Design the front flange of a small servo motor, 40,000 a year. It bolts the motor to the machine, holds the front bearing and passes on most of the winding's 21 W.

Datum: mounting face, depths rearward; (x, y) from the shaft's axis, seen from behind.
- Machine: 60 mm square, pilot 50 h7 and 3 high, four M5 screws on a 70 circle at 45 degrees.
- Bearing 17 x 35 x 10, from -0.8 to 9.2. Its outer ring must slide; a wave washer needs 1 mm in front of it. The shaft is 17 there.
- Stator frame: joint at 8; spigot 54 g7 reaching forward to 4.7. The spigot's end is a ring from radius 19.8 outward, and presses a heat pad (40.6 to 51.4 across, 1.5 thick) that wants a fifth of squeeze. Inside that ring the frame starts at 6.3.
- O-ring 54 x 1 at the joint, IP65.
- Four M3 bolts from behind at (16, 26.3), turned in steps of 90 degrees, tips at 2.7. One 2.5 x 6 dowel at (16, -26.3), sunk 3.5.

Radial load on the bearing: 298 N.

The flange has to be a heat path, a bearing seat and a seal in 8 mm of depth. I die-cast it in A380, which conducts well and forms the rear pocket in the tool, then turn the fits.

The bearing's bore starts inside the pilot, at -1.8, so the washer gets its 1 mm without a longer motor. The bore is 35.02 (G7), which lets the ring slide. It guides 6.3 mm of the ring between the chamfers: 298 / (35 x 6.3) = 1.4 MPa.

The pocket's floor lies at 3.5. With the spigot's end at 4.7 that leaves 1.2 mm for the 1.5 mm pad, the fifth of squeeze asked for. The wall between pocket and bearing is 2.1 mm at the floor.

The register is bored 54 H7, with a rebate 0.8 deep and 1.3 wide at its mouth for the O-ring. The shaft hole is 17.8, which leaves 0.4 mm all round. The tie bolts' holes are tapped right through and grip 5.3 mm of thread. The mounting holes are 5.8.

The model, in build123d:

```python
"""Flange."""

import math
from build123d import *

FRAME = 60
RELIEF, RELIEF_R = 20, 4.75  # corner reliefs, for the heads of the mounting screws
EDGE_R = 1
FRAME_FRONT = 8
CAST_DRAFT = 1.5
CORE_DRAFT = 3
SEAM = 0.2
TIE_AT = (16, 26.3)
M3 = (3, 0.5)
DOWEL, DOWEL_AT = (2.5, 6), (TIE_AT[0], -TIE_AT[1])  # diameter and length; place
DOWEL_SUNK = 3.5
DOWEL_ROOM = 0.5
LEAD_IN = 0.3
DRILL_POINT = 140
FLANGE_T, FLANGE_R = 7, 5
PILOT_D, PILOT_H = 50, 3
BOLT_CIRCLE, BOLT_HOLE = 70, 5.8
SHAFT_HOLE = 17.8
REGISTER_D, REGISTER_DEPTH = 54, 3.6  # takes the frame's spigot
SEAL_DEPTH = 0.8
SEAL_WIDTH = 1.3
POCKET_FLOOR, POCKET_R = 3.5, (19.6, 26.3)
FRONT_HUB_END, HUB_CORNER = 6.1, 0.6
FRONT_BEARING = (17, 35, 10)
FRONT_BEARING_AT = -0.8
FRONT_FLOAT = 0.02
WAVE_GAP = 1
UP = (Align.CENTER, Align.CENTER, Align.MIN)


def tan(angle):
    return math.tan(math.radians(angle))


def station(z):
    return Plane.XY.offset(z)


def pinwheel(x, y):
    return [(x, y), (-y, x), (-x, -y), (y, -x)]


def section(*points):
    """Half a section through the axis, from (radius, z) points."""
    with BuildSketch(Plane.XZ) as half:
        Polygon(*points, align=None)
    return half.sketch


def rounded(plane, width, depth, radius, at=(0, 0)):
    with BuildSketch(plane) as outline:
        with Locations(at):
            RectangleRounded(width, depth, radius)
    return outline.sketch


def point_depth(diameter):
    return diameter / 2 / tan(DRILL_POINT / 2)


def body_outline(z, inset=0):
    """The square body with its four corner reliefs."""
    side, relief = FRAME - 2 * inset, RELIEF - inset
    with BuildSketch(station(z)) as outline:
        Rectangle(side, side)
        with GridLocations(2 * relief + FRAME / 2, 2 * relief + FRAME / 2, 2, 2):
            RectangleRounded(FRAME / 2, FRAME / 2, RELIEF_R + inset, mode=Mode.SUBTRACT)
        fillet([v for v in outline.vertices() if max(abs(v.X), abs(v.Y)) > side / 2 - 0.01], EDGE_R)
    return outline.sketch


def drafted_body(start, end, draft, inset=0):
    """A length of the body that narrows from start to end."""
    with BuildPart() as length:
        loft([body_outline(start, inset), body_outline(end, inset + abs(end - start) * tan(draft))], ruled=True)
    return length.part


def dowel_hole():
    """A blind reamed hole that goes down from z = 0."""
    radius, depth = DOWEL[0] / 2, DOWEL_SUNK + DOWEL_ROOM
    with BuildPart() as hole:
        revolve(section((0, 0), (radius + SEAM, 0), (radius, -SEAM), (radius, -depth), (0, -depth - point_depth(DOWEL[0]))), Axis.Z)
    return hole.part


WAVE_FLOOR = FRONT_BEARING_AT - WAVE_GAP


def flange_pocket():
    """The cored ring behind the flange, which takes the frame's nose and its heat."""
    (inner, outer), lean, corner = POCKET_R, tan(CORE_DRAFT), FRONT_HUB_END - HUB_CORNER
    hub = inner - (corner - POCKET_FLOOR) * lean
    with BuildPart() as pocket:
        revolve(section((inner, POCKET_FLOOR), (outer, POCKET_FLOOR), (outer + (FRAME_FRONT - POCKET_FLOOR) * lean, FRAME_FRONT), (0, FRAME_FRONT),
                        (0, FRONT_HUB_END), (hub - HUB_CORNER, FRONT_HUB_END), (hub, corner)), Axis.Z)
        fillet(pocket.edges().filter_by(GeomType.CIRCLE).group_by(Axis.Z)[0], HUB_CORNER)
    return pocket.part


def register(face, way):
    """The O-ring's rebate at the mouth of the spigot's bore, as (radius, z) points."""
    bore = REGISTER_D / 2
    return [(bore + SEAL_WIDTH, face), (bore + SEAL_WIDTH, face + way * SEAL_DEPTH), (bore, face + way * SEAL_DEPTH)]


pilot, hole, bore = PILOT_D / 2, SHAFT_HOLE / 2, (FRONT_BEARING[1] + FRONT_FLOAT) / 2
floor = FRAME_FRONT - REGISTER_DEPTH
with BuildPart() as flange:
    extrude(rounded(Plane.XY, FRAME, FRAME, FLANGE_R), amount=FLANGE_T, taper=CAST_DRAFT)
    chamfer(flange.edges().group_by(Axis.Z)[0], LEAD_IN)
    add(drafted_body(FLANGE_T, FRAME_FRONT, CORE_DRAFT, 2 * SEAM))
    revolve(section((0, 0), (pilot, 0), (pilot, LEAD_IN - PILOT_H), (pilot - LEAD_IN, -PILOT_H), (0, -PILOT_H)), Axis.Z)
    add(flange_pocket(), mode=Mode.SUBTRACT)
    # shaft hole and bearing seat
    revolve(section((0, -PILOT_H), (hole, -PILOT_H), (hole, WAVE_FLOOR), (bore, WAVE_FLOOR), (bore, FRONT_HUB_END - LEAD_IN),
                    (bore + LEAD_IN, FRONT_HUB_END), (0, FRONT_HUB_END)), Axis.Z, mode=Mode.SUBTRACT)
    revolve(section(*register(FRAME_FRONT, -1), (REGISTER_D / 2, floor), (pilot, floor), (pilot, FRAME_FRONT)), Axis.Z, mode=Mode.SUBTRACT)
    with PolarLocations(BOLT_CIRCLE / 2, 4, 45):
        Hole(BOLT_HOLE / 2)
        Cone(BOLT_HOLE / 2 + SEAM, BOLT_HOLE / 2, SEAM, align=UP, mode=Mode.SUBTRACT)
    with Locations(*pinwheel(*TIE_AT)):
        Hole(M3[0] / 2)
        Cone(M3[0] / 2 + LEAD_IN, M3[0] / 2, LEAD_IN, align=UP, mode=Mode.SUBTRACT)
    with Locations((*DOWEL_AT, FRAME_FRONT)):
        add(dowel_hole(), mode=Mode.SUBTRACT)

result = flange.part
```
